Two levels of a robot's torso need the same horizontal member, 200 a year in all. The lower one carries two battery packs of 2.6 kg each, the upper one the power board. Running shakes them at 2.5 g.

Datum: the middle of the member, X forward, Y left. It ties two upright plates whose inner faces are at x = ±60 mm; their M4 screws come in at y = ±26 and ±70. Each pack is 114 long in X and stands from y = ±22 outward. Its locking tab hangs down at y = ±88 and takes an M4 screw at x = 0. The board stands on spacers, with M3 screws at x = ±46, y = ±52. A sensor of 20 x 30 is stuck on at x = 49, y = 4. Bundles of leads must pass down through the middle, between the packs.

One flat plate can serve both levels if it carries both hole patterns. I cut it by laser from 8 mm 7075, 120 x 176 mm, so that the plates meet its long edges and the packs' tabs its ends.

The thickness comes from the screws: M4 threads run into the edges, and 8 mm leaves 2 mm of metal on each side of them. Eight are in front and back, 9 deep, and one in each end for a pack's tab. Four M3 threads in the face take the board.

Three openings, 76 long and 40 to 42 wide, save weight. The middle one also lets the leads through; the packs close off the outer two. The bars left in front and behind are 22 wide, enough for the sensor's 20 mm. The bars between the openings are 12 wide and lie in line with the screws at y = ±26, so they tie the two uprights directly. All threads are drilled and tapped in a jig after cutting.

CAD program (build123d, mm):

```python
"""Shelf. The origin is in the middle of its underside."""

import math
from build123d import *

PITCH = {2.5: 0.45, 3: 0.5, 4: 0.7, 5: 0.8, 6: 1.0}
FRAME_X = 60
SHELF_T = 8
SHELF_SCREWS = (-70, -26, 26, 70)
POWER_HOLES = [(x, y) for x in (-46, 46) for y in (-52, 52)]
ACROSS = {"x": Plane.YZ, "y": Plane.XZ, "z": Plane.XY}
CUT = Mode.SUBTRACT
CENTRE = [(0, 0)]


def block(u0, u1, v0, v1, radius=0):
    """A rectangle between limits, with rounded corners."""
    with BuildSketch() as sketch:
        with Locations(((u0 + u1) / 2, (v0 + v1) / 2)):
            RectangleRounded(abs(u1 - u0), abs(v1 - v0), radius) if radius else Rectangle(abs(u1 - u0), abs(v1 - v0))
    return sketch.sketch


def discs(d, points=CENTRE):
    with BuildSketch() as sketch:
        with Locations(*points):
            Circle(d / 2)
    return sketch.sketch


def slab(across, start, end, sketch, mode=Mode.ADD):
    """Extrudes a sketch from one coordinate to another, along a named axis or a plane's normal."""
    plane = ACROSS[across] if isinstance(across, str) else across
    way = Vector(0, 1, 0) if plane is ACROSS["y"] else plane.z_dir
    extrude(sketch.moved(Pos(way * start) * plane.location), amount=end - start, dir=way, mode=mode)


def drill(across, start, end, d, points=CENTRE):
    slab(across, start, end, discs(d, points), CUT)


def tap(across, start, end, thread, points=CENTRE):
    """Blind tapped holes; the core hole runs on two pitches."""
    drill(across, start, end + math.copysign(2 * PITCH[thread], end - start), thread - PITCH[thread], points)
    drill(across, start, end, thread, points)


def edge_taps(z, places):
    """Tapped holes in the front and back edges, for the screws through the frame's plates."""
    for way in (1, -1):
        tap("x", way * FRAME_X, way * (FRAME_X - 9), 4, [(y, z) for y in places])


with BuildPart() as shelf:
    slab("z", 0, SHELF_T, block(-FRAME_X, FRAME_X, -88, 88, 6))
    for y0, y1 in ((-74, -32), (-20, 20), (32, 74)):
        slab("z", 0, SHELF_T, block(-38, 38, y0, y1, 8), CUT)
    edge_taps(SHELF_T / 2, SHELF_SCREWS)
    drill("z", 0, SHELF_T, 3, POWER_HOLES)
    for way in (1, -1):
        tap("y", way * 88, way * 79, 4, [(0, SHELF_T / 2)])

result = shelf.part
```
